A hand console with three dials needs a housing that sits on a bench under a resting hand and is wiped with ethanol; 200 a year. From the middle of the desk's front edge, u across and v up the desk: dials 48 mm across at u -56, 0 and 56, v 76, on encoders with 7 mm necks; keys 13 x 7 mm at v 43, 11.5 mm either side of each dial's u; an 8 mm lock switch at (-76, 118). One board carries encoders and keys, its face 14.5 mm under the desk's surface, on M3 screws at u ±28 and ±77, v 36 and 98. A 1 mm trim plate lies flush around each dial and its keys. A 2 mm floor, 205.2 mm square, closes the bottom with four M3 screws. The cable's socket, with an M9 thread, faces the rear and clamps a 2.5 mm wall.

The desk slopes 9° toward the user, and all four sides lean in from a 210 mm square base to a 186 x 134 mm desk. Folded sheet would need welded corners. ABS moulding gives the form, bosses and recesses in one piece, with 3 mm walls.

The mould opens square to the desk and not to the bench. Key openings, trim recesses and board bosses then all lie along the draw and need no slides. Bosses taper by 1°.

Eight bosses hold the board 14.5 mm under the surface and four take the floor. They are 8 mm across at the end, with 4 mm holes for M3 inserts. The floor bosses and their cores also follow the draw; their insert holes, square to the floor, are drilled afterwards.

The rear wall slopes too much for a plug, so a 22 mm wide niche gives the socket a nearly upright 2.5 mm wall. It leans 10°, which is 1° of draft in this draw. The socket's 9.3 mm hole lies across the draw and is drilled afterwards too.

The model, in CadQuery:

```python
"""Console shell. Drawn from its mould square to the desk.

The origin is at the middle of the base's front edge, on the underside, with y to the rear and z up.
DESK carries the brief's u and v; its origin, the middle of the desk's front edge, lies 32 mm back and 37 mm up.
"""

import math
import cadquery as cq

PANEL_T = 2.5
SOCKET_0B = (9, 0.5, 7, (0,), False)
CONSOLE_W, CONSOLE_L, CONSOLE_R, SKIRT, WALL, FLOOR_T, FLOOR_RIM = 210, 210, 5, 3, 3, 2, 2
DRAFT, BOSS_D, INSERT_D = 1, 8, 4
DESK_W, DESK_L, DESK_Y, DESK_Z, DESK_SLOPE = 186, 134, 32, 37, 9
DESK = cq.Plane(origin=(0, DESK_Y, DESK_Z), xDir=(1, 0, 0), normal=(0, -math.sin(math.radians(DESK_SLOPE)), math.cos(math.radians(DESK_SLOPE))))
DIALS = (-56, 0, 56)
DIAL_V = 76
KEY_U, KEY_V, KEY_W, KEY_L = 11.5, 43, 13, 7
KEYS = [(u + side * KEY_U, KEY_V) for u in DIALS for side in (-1, 1)]
BEZEL_D, BEZEL_W, BEZEL_FROM, BEZEL_T, BEZEL_R = 50, 44, 33, 1, 4
LOCK_AT, LOCK_D = (-76, 118), 8
DIAL_BOARD_DROP = 14.5
DIAL_BOARD_SCREWS = [(u, v) for v in (36, 98) for u in (-77, -28, 28, 77)]
FLOOR_SCREWS = [(-66, 18), (66, 18), (-30, 193), (30, 193)]
SKIRT_FLARE, NICHE_W, NICHE_DROP = DESK_SLOPE + DRAFT, 22, 10
CONSOLE_PORT = cq.Plane(origin=(-62, 186, 18), xDir=(-1, 0, 0), normal=(0, math.cos(math.radians(SKIRT_FLARE)), math.sin(math.radians(SKIRT_FLARE))))
UP = (0, 0, 1)


def cones(points, direction, r0, r1, height):
    """Cones that start at points, with radius r0, and run along direction."""
    return cq.Workplane().newObject([cq.Solid.makeCone(r0, r1, height, cq.Vector(p), cq.Vector(direction)) for p in points])


def rounded(x0, x1, y0, y1, r):
    return cq.Sketch().push([((x0 + x1) / 2, (y0 + y1) / 2)]).rect(x1 - x0, y1 - y0).reset().vertices().fillet(r)


def loft(*sections):
    return cq.Workplane().placeSketch(*sections).loft(ruled=True)


def console_body(inset, foot):
    """The wedge, so much inside its outer skin, from the height foot up."""
    lean, flare = inset * 1.25, (SKIRT - foot) * math.tan(math.radians(SKIRT_FLARE))
    base, hem = [
        rounded(lean - CONSOLE_W / 2, CONSOLE_W / 2 - lean, lean - out, CONSOLE_L - lean + out, CONSOLE_R - inset / 2).moved(cq.Location((0, 0, z)))
        for z, out in ((SKIRT, 0), (foot, flare))
    ]
    desk = rounded(inset * 0.8 - DESK_W / 2, DESK_W / 2 - inset * 0.8, inset * 0.5, DESK_L - inset * 0.5, CONSOLE_R - inset / 2)
    wedge = loft(base, desk.moved(DESK.location * cq.Location((0, 0, -inset))))
    if not inset:
        wedge = wedge.faces(">Z").edges().fillet(2)
    return wedge.union(loft(hem, base))


def bezels(play=0):
    dials = cq.Workplane(DESK).pushPoints([(u, DIAL_V) for u in DIALS])
    tail = rounded(-BEZEL_W / 2 - play, BEZEL_W / 2 + play, BEZEL_FROM - DIAL_V - play, play, BEZEL_R + play)
    discs = cq.Workplane(DESK).pushPoints([(u, DIAL_V) for u in DIALS]).circle(BEZEL_D / 2 + play).extrude(-BEZEL_T)
    return discs.union(dials.placeSketch(tail).extrude(-BEZEL_T))


outer, room, flare = console_body(0, 0), console_body(WALL, -1), math.tan(math.radians(DRAFT))
floor_feet = [(x, y + 1, -1) for x, y in FLOOR_SCREWS]
dial_feet = [DESK.toWorldCoords((u, v, -DIAL_BOARD_DROP)) for u, v in DIAL_BOARD_SCREWS]
cores = cones(floor_feet, DESK.zDir, 1.5, 1.2, 30).intersect(room)


def niche(wall):
    w, foot = NICHE_W / 2 + wall, -NICHE_DROP - wall
    corners = [(-w, foot), (w, foot), (w + 40 * flare, foot + 40), (-w - 40 * flare, foot + 40), (-w, foot)]
    profile = cq.Sketch().polygon(corners).vertices("<Y").fillet(2 + wall)
    return cq.Workplane(CONSOLE_PORT).workplane(offset=-wall).placeSketch(profile).extrude(30)


shell = (
    niche(PANEL_T)
    .union(cones(floor_feet, DESK.zDir, BOSS_D / 2, BOSS_D / 2 + 40 * flare, 40))
    .union(cones(dial_feet, DESK.zDir, BOSS_D / 2, BOSS_D / 2 + DIAL_BOARD_DROP * flare, DIAL_BOARD_DROP))
    .intersect(outer)
    .cut(cores)
    .union(outer.cut(room))
    .cut(niche(0))
    .cut(cq.Workplane(CONSOLE_PORT).circle((SOCKET_0B[0] + 0.3) / 2).extrude(-PANEL_T))
)

seat = [
    rounded(FLOOR_RIM - CONSOLE_W / 2 - out, CONSOLE_W / 2 - FLOOR_RIM + out, FLOOR_RIM - out, CONSOLE_L - FLOOR_RIM + out, CONSOLE_R - FLOOR_RIM + out).moved(cq.Location((0, 0, z)))
    for z, out in ((0, FLOOR_T * math.tan(math.radians(SKIRT_FLARE))), (FLOOR_T, 0))
]
shell = shell.cut(loft(*seat))

shell = (
    shell
    .cut(cq.Workplane("XY", origin=(0, 0, FLOOR_T)).pushPoints(FLOOR_SCREWS).circle(INSERT_D / 2).extrude(7))
    .cut(cones([(x, y, FLOOR_T + 7) for x, y in FLOOR_SCREWS], UP, INSERT_D / 2, 0, INSERT_D / 2 * math.tan(math.radians(31))))
    .cut(cq.Workplane(DESK).workplane(offset=-DIAL_BOARD_DROP).pushPoints(DIAL_BOARD_SCREWS).circle(INSERT_D / 2).extrude(6))
    .cut(cones(dial_feet, DESK.zDir, 1.8, 1.6, DIAL_BOARD_DROP - WALL))
    .cut(bezels(0.25))
)

openings = (
    cq.Workplane(DESK)
    .pushPoints([(u, DIAL_V) for u in DIALS])
    .circle(4)
    .pushPoints(KEYS)
    .slot2D(KEY_W + 1.4, KEY_L + 1.4)
    .pushPoints([LOCK_AT])
    .circle(LOCK_D / 2 + 0.15)
    .extrude(-WALL - 0.1)
)

result = shell.cut(openings)
```
